A toy tarantula has two short feelers beside its jaws. Each is a rigid, hollow limb made of two halves that meet on its upright middle plane. This is one half; the opposite half will be drawn to match it.

Requirements, measured from the limb's root point, which lies 15 mm above the floor:
- The body offers a straight, flat ABS tongue, 6 mm high and 3.8 mm wide, centred on the root. It points outward, ends 3 mm beyond the root and has no undercut. The body's skin comes within 6.8 mm of the root.
- The feeler rises to a knee, comes down again and ends 50 to 70 mm out, clear of the floor.
- A child may pull it outward with 90 N, and the toy may drop 850 mm.
- The visible surface is black and matt, with no fastener showing.
- 200,000 a year; the same piece serves left and right.

The middle plane contains the whole bent centre line, so a half split there has no undercut and comes out of a simple two-part mould. ABS suits the knocks, the paint and the glue.

The limb is about 12 thick with 1.5 walls. It climbs toward a corner 20.5 up, falls again, and its rounded tip ends about 60 out. Its root is rounded to a radius of 6.2, which clears the body's skin by 0.6. The foot is 15% wider than it is deep, so that it looks like a foot and not a cut tube.

Three tapered pins, 1.6 across and 2 long, stand on 3.6 bosses at 25, 60 and 90% of the line. They align the halves while the glue sets, and no fastener shows outside. But the bosses and the root's rib are 3.6 thick on a 1.5 wall, so the visible skin will sink a little over them. Matt paint hides only shallow marks: judge them on the first painted mouldings, and pack the mould longer if they show.

At the root, a rib 3.6 long is notched round the tongue with 0.05 play for glue. With both halves closed, the bond there is 19.6 × 3.6 = 71 mm², so 90 N gives about 1.3 MPa. A plain tongue offers nothing to hook on, so this joint depends on clean gluing and must be pull-tested.

A drop bends the joint instead, and hardest where the tongue leaves the body's skin, about 8 behind the root. The tongue's section modulus is 3.8 × 6² / 6 = 22.8 mm³, so an upward knock of only 15 N at the tip, 60 out, gives 15 × 68 / 22.8 = 45 MPa, about all that ABS bears. A drop from 850 mm puts about 30 N on the foot of the toy's longest leg, and no less on this shorter, stiffer limb: 30 × 68 / 22.8 = 89 MPa. As drawn, the feeler's joint misses the drop.

The body must therefore offer a stouter tongue, 7.5 high and 5.4 wide, that ends 2.4 beyond the root, and the notch in this half must follow it. Its modulus of 5.4 × 7.5² / 6 = 50.6 mm³ brings the 30 N down to 40 MPa, and about 1 of wall is left round the notch. The glued feeler must then be drop-tested from 850 mm as well.

CAD program (CadQuery, mm):

```python
"""Palp pin half, placed as on the toy's right side: its root is at (-37, 23.5, 15), the floor at z = 0, and it points toward -x, turned 5.5 degrees toward +y."""

import math
import cadquery as cq

ROOT, HEADING = (-37, 23.5), 5.5
CORNERS = [(0, 0, 6.2, 0), (12, 20.5, 6.4, 9), (37, 10, 6.2, 12), (46.5, 0, 6.1, 8), (54, 0.5, 5.8, 0)]  # x, y, half thickness, corner radius
FOOT_SPREAD = 1.15  # the toe is wider than it is deep
LIMB_WALL = 1.5
LIMB_PIN, LIMB_BOSS, LIMB_PINS_AT = (1.6, 2), 3.6, (0.25, 0.6, 0.9)  # join the two halves of a limb
PEG_REACH, PEG_PLAY = 3, 0.05  # how far it passes the root's centre
PEG_RIB = (-1.2, 2.4)  # from and to, inside the root: it grips a palp's tongue
TONGUE, TONGUE_FOOT = (6, 3.8), -12.4  # of the body, for a palp: height and width; the tongue starts at TONGUE_FOOT, inside the body
WHEEL_D = 30
AXIS_Z = WHEEL_D / 2
LEAD_IN = 0.3


def between(table, x):
    """Reads a table of (x, value) along straight lines."""
    k = min(max(sum(row[0] <= x for row in table), 1), len(table) - 1)
    (x0, a), (x1, b) = table[k - 1], table[k]
    return a + (b - a) * min(max((x - x0) / (x1 - x0), 0), 1)


def post(d, x, y, z0, z1, draft):
    """A round boss, d across at z0, that widens by its draft toward z1."""
    height = z1 - z0
    return cq.Solid.makeCone(d / 2, d / 2 + height * math.tan(math.radians(draft)), height, cq.Vector(x, y, z0))


def limb_line():
    """The centre line in the limb's own plane, and its half thickness along it."""
    line = cq.Workplane("XY").moveTo(*CORNERS[0][:2])
    for before, (x, y, _, radius), after in zip(CORNERS, CORNERS[1:], CORNERS[2:]):
        corner = cq.Vector(x, y)
        back = (cq.Vector(*before[:2]) - corner).normalized()
        ahead = (cq.Vector(*after[:2]) - corner).normalized()
        setback = radius / math.tan(back.getAngle(ahead) / 2)
        start, end = corner + back * setback, corner + ahead * setback
        line = line.lineTo(start.x, start.y).tangentArcPoint((end.x, end.y), relative=False)
    path = line.lineTo(*CORNERS[-1][:2]).wire().val()
    run = [0]
    for a, b in zip(CORNERS, CORNERS[1:]):
        run.append(run[-1] + math.dist(a[:2], b[:2]))
    return path, [(s / run[-1], c[2]) for s, c in zip(run, CORNERS)]


path, halves = limb_line()


def limb_body(inset=0.0):
    """A whole limb: ellipses along its centre line, with a dome at each end."""
    steps, ankle = round(path.Length() / 2.5), halves[-2][0]
    spread = [(ankle, 1), (1, FOOT_SPREAD)]
    dome = [(math.sin(t), math.cos(t)) for t in (0.36, 0.7, 1.0, 1.25, 1.45)]
    stations = [(0, -a, f) for a, f in dome[::-1]] + [(k / steps, 0, 1) for k in range(steps + 1)] + [(1, a, f) for a, f in dome]
    sections = []
    for u, beyond, f in stations:
        half, way = between(halves, u), path.tangentAt(u)
        wide = half * between(spread, u)
        plane = cq.Plane(path.positionAt(u) + way * (beyond * (half - inset)), xDir=(0, 0, -1), normal=way)
        ring = [
            plane.toWorldCoords((f * (wide - inset) * math.cos(t), f * (half - inset) * math.sin(t), 0))
            for t in (j * math.pi / 6 for j in range(12))
        ]
        sections.append(cq.Wire.assembleEdges([cq.Edge.makeSpline(ring, periodic=True, parameters=list(range(13)))]))
    return cq.Workplane(obj=cq.Solid.makeLoft(sections))


def tongue(play=0.0):
    """A palp's flat tongue along x, with a lead-in."""
    return (
        cq.Workplane("YZ", origin=(TONGUE_FOOT, 0, 0))
        .rect(TONGUE[0] + 2 * play, TONGUE[1] + 2 * play)
        .extrude(PEG_REACH + play - TONGUE_FOOT)
        .faces(">X")
        .edges()
        .chamfer(LEAD_IN)
    )


def limb_half():
    """Half a limb, open toward -z, with bosses for the pins and a notched rib for the tongue."""
    room = limb_body(LIMB_WALL)
    for u in LIMB_PINS_AT:
        at = path.positionAt(u)
        room = room.cut(cq.Workplane(obj=post(LIMB_BOSS, at.x, at.y, -1, 9, 1)))
    rib = (
        cq.Workplane("XY", origin=(sum(PEG_RIB) / 2, 0.5, -1))
        .rect(PEG_RIB[1] - PEG_RIB[0], 21)
        .extrude(10, taper=-1)
    )
    room = room.cut(rib)
    below = cq.Workplane("XY", origin=(-20, -30, -10)).box(140, 90, 10, centered=False)
    return limb_body().cut(room).cut(below).cut(tongue(PEG_PLAY))


def make_pin_half():
    half = limb_half()
    for u in LIMB_PINS_AT:
        at = path.positionAt(u)
        pin = cq.Solid.makeCone((LIMB_PIN[0] - LEAD_IN) / 2, LIMB_PIN[0] / 2, LIMB_PIN[1], cq.Vector(at.x, at.y, -LIMB_PIN[1]))
        half = half.union(cq.Workplane(obj=pin))
    return half


def limb_plane():
    """Where a limb lies: x outward from its root, y up."""
    h = math.radians(HEADING)
    return cq.Plane((*ROOT, AXIS_Z), xDir=(-math.cos(h), math.sin(h), 0), normal=(math.sin(h), math.cos(h), 0))


result = cq.Workplane(obj=make_pin_half().solids().val().moved(cq.Location(limb_plane())))
```
